Each of a robot's two tooling arms starts with a short beam that plugs onto a tool coupler, which makes 80 a year. Measured from the coupler's shoulder, the coupler's shank, 79.7 mm square, fills the first 70 mm, a loose block of the same width sits inside from 307 to 357 mm, and parts on one side face are held by pairs of M8 cap screws of class 10.9, 44 mm apart, that pass right through at 40, 320 and 344 mm. Tooling and panel together weigh up to 50 kg, act 750 mm from the shoulder and up to 380 mm to the side, and are lifted with half a g in oil mist.

The load is 50 × 14.7 = 736 N. It bends the beam with 736 × 0.68 = 500 Nm at the shank's tip and twists it with up to 736 × 0.38 = 280 Nm. A closed square tube takes both and offers flat faces to screw against.

I take 6061-T6 tube, 90 × 90 × 5 mm, because its 80 mm inside takes the shank with 0.3 mm of play. Its section modulus is 43 600 mm³, so bending gives 11.5 MPa and the twist 3.9 MPa. A lighter wall would do for strength, but the size is set by the coupler.

The length is 390 mm, which reaches past the last screws by 46 mm. The six 9 mm holes go through both walls. At each row the shank or the inner block backs the walls, which can give only by the play before they bear on it. Bare screw heads would sink into the walls, though: at full preload, 25 kN on 69 mm², they would press with 360 MPa, and the tube yields at about 276 MPa. So each head gets a hardened washer 16 mm wide, which brings this down to 180 MPa. It takes up 1.6 mm of the 110 mm screws, which still reach 18 mm into the parts that they hold.

Stock tube can be out by more than the 0.3 mm of play, so each piece is gauged inside before it is drilled. Where it is tight, its mouth is milled to 80 mm, 72 mm deep, for the shank and the block is skimmed to suit; where the play is over 0.3 mm, shims under the screws fill it. Beyond that, sawing, drilling in a jig and anodising are all it needs. The model below shows the tube at its nominal 80 mm inside, which is also the size of a milled mouth; the washers and shims are pieces of their own.

The part in build123d (millimetres):

```python
"""Carrier."""

from collections import namedtuple
from build123d import *

LEAD = 1  # lead-in chamfer of pilots and seats
G_QUARTER = 13.16  # ISO 228 G1/4
PITCH = {3: 0.5, 4: 0.7, 5: 0.8, 6: 1, 8: 1.25, 10: 1.5, 12: 1.75, G_QUARTER: 1.337, 16: 2, 18: 1, 20: 2.5}
TAP_DRILL = {3: 2.5, 4: 3.3, 5: 4.2, 6: 5, 8: 6.8, 10: 8.5, 12: 10.2, G_QUARTER: 11.8, 16: 14, 18: 17, 20: 17.5}
CLEAR = {3: 3.4, 4: 4.5, 5: 5.5, 6: 6.6, 8: 9, 10: 11, 12: 13.5, 16: 17.5, 20: 22}
CLAMP_T = 20
COUPLER_Z = (248, 330, 400)
CARRIER, CARRIER_WALL, CARRIER_R, CARRIER_L = 90, 5, 8, 390
BRACKET_ZS = (430, 710)
BRACKET_BOLT_Y = 22
MANIFOLD_Z = 732
Bore = namedtuple("Bore", "name plane d depth cored", defaults=(0,))
Pocket = namedtuple("Pocket", "name plane sketch depth")
Keyway = namedtuple("Keyway", "name plane key")
Groove = namedtuple("Groove", "name plane inner outer depth")  # a ring between two diameters
Holes = namedtuple("Holes", "name plane spots d depth kind", defaults=("drilled",))  # drilled, sunk, tapped, tapped through or reamed
WAYS = {"+X": (1, 0, 0), "-X": (-1, 0, 0), "+Y": (0, 1, 0), "-Y": (0, -1, 0), "+Z": (0, 0, 1), "-Z": (0, 0, -1)}
PAD_CORNER = 10


def facing(way, x=0, y=0, z=0):
    """The plane through a point whose normal points out of the metal."""
    return Plane((x, y, z), x_dir=(0, 1, 0) if "X" in way else (1, 0, 0), z_dir=WAYS[way])


def moved(plane, u=0, v=0, w=0):
    return Plane(plane.from_local_coords((u, v, w)), x_dir=plane.x_dir, z_dir=plane.z_dir)


def clear(name, plane, spots, m, depth):
    return Holes(name, plane, spots, CLEAR[m], depth)


def lead_of(bore):
    return LEAD if bore.d > 30 else LEAD / 2


def outline(corners, radius=0):
    """A polygon; a third number rounds that corner, and a radius all of them."""
    with BuildSketch() as sketch:
        Polygon(*(corner[:2] for corner in corners), align=None)
        if radius:
            fillet(sketch.vertices(), radius)
        for x, y, r in (corner for corner in corners if len(corner) == 3):
            fillet(sketch.vertices().sort_by_distance((x, y, 0))[0], r)
    return sketch.sketch


def turned(profile, plane=Plane.XY):
    """A solid of revolution about the plane's normal, from (radius, height) corners."""
    with BuildPart() as solid:
        with BuildSketch(Plane(plane.origin, x_dir=plane.x_dir, z_dir=-plane.y_dir)):
            add(outline(profile))
        revolve(axis=Axis(plane.origin, plane.z_dir))
    return solid.part


def rod(d, z0, z1, plane=Plane.XY):
    return Solid.make_cylinder(d / 2, z1 - z0, plane.offset(z0))


def cutters(cut):
    """What one machined feature takes away."""
    if isinstance(cut, Holes):
        places = [moved(cut.plane, *spot) for spot in cut.spots]
        solids = [rod(cut.d, -cut.depth, 0.5, place) for place in places]
        return solids + [rod(TAP_DRILL[cut.d], -cut.depth - 2 * PITCH[cut.d], 0, place) for place in places if cut.kind == "tapped"]
    if isinstance(cut, Bore):
        r, lead = cut.d / 2, lead_of(cut)
        return [turned([(0, -cut.depth), (r, -cut.depth), (r, -lead), (r + lead, 0), (0, 0)], cut.plane)]
    if isinstance(cut, Groove):
        return [turned(span((cut.inner / 2, cut.outer / 2), (-cut.depth, 0)), cut.plane)]
    if isinstance(cut, Pocket):
        return [prism(cut.sketch, cut.plane, 0, cut.depth)]
    with BuildPart() as solid:
        if isinstance(cut, Keyway):
            with BuildSketch(cut.plane.offset(-cut.key.sunk)):
                SlotOverall(cut.key.length, cut.key.w)
            extrude(amount=cut.key.h)
        else:
            with BuildSketch(cut.plane):
                RectangleRounded(*cut.size, PAD_CORNER) if isinstance(cut.size, tuple) else Circle(cut.size / 2)
                if cut.spigot:
                    Circle(cut.spigot / 2, mode=Mode.SUBTRACT)
            extrude(amount=cut.stock)
    return [solid.part]


def machine(cuts):
    """Takes the listed faces, bores, keyways and holes out of the piece that is being built."""
    if cuts:
        add([solid for cut in cuts for solid in cutters(cut)], mode=Mode.SUBTRACT)


def span(x, y):
    return [(x[0], y[0]), (x[1], y[0]), (x[1], y[1]), (x[0], y[1])]


def prism(sketch, plane, above, below=0, draft=0):
    """The sketch drawn out to both sides of a plane, with draft away from it."""
    with BuildPart() as solid:
        for amount, way in ((above, 1), (below, -1)):
            if amount:
                with BuildSketch(plane):
                    add(sketch)
                extrude(amount=way * amount, taper=draft)
    return solid.part


def box_section(w, h, wall, corner, length, plane=Plane.XY):
    with BuildPart() as section:
        with BuildSketch(plane):
            RectangleRounded(w, h, corner)
            RectangleRounded(w - 2 * wall, h - 2 * wall, corner - wall, mode=Mode.SUBTRACT)
        extrude(amount=length)
    return section.part


CARRIER_BOLTS = [(side * BRACKET_BOLT_Y, 0) for side in (-1, 1)]
MANIFOLD_BOLT_Z = 12
CARRIER_ROWS = [z + CLAMP_T / 2 for z in BRACKET_ZS] + [MANIFOLD_Z + MANIFOLD_BOLT_Z]
CARRIER_CUTS = [clear("bracket screws", facing("+X", CARRIER / 2), [(y, z - COUPLER_Z[2]) for y, _ in CARRIER_BOLTS for z in CARRIER_ROWS], 8, CARRIER)]
# Each tube is gauged inside: a tight mouth is milled to the nominal 80, 72 deep, and play over 0.3 is shimmed under the screws
# Hardened washers, 16 wide, go under the screws' heads
blank = box_section(CARRIER, CARRIER, CARRIER_WALL, CARRIER_R, CARRIER_L)
cuts = CARRIER_CUTS

with BuildPart() as piece:
    add(blank)
    machine(cuts)

result = piece.part
```
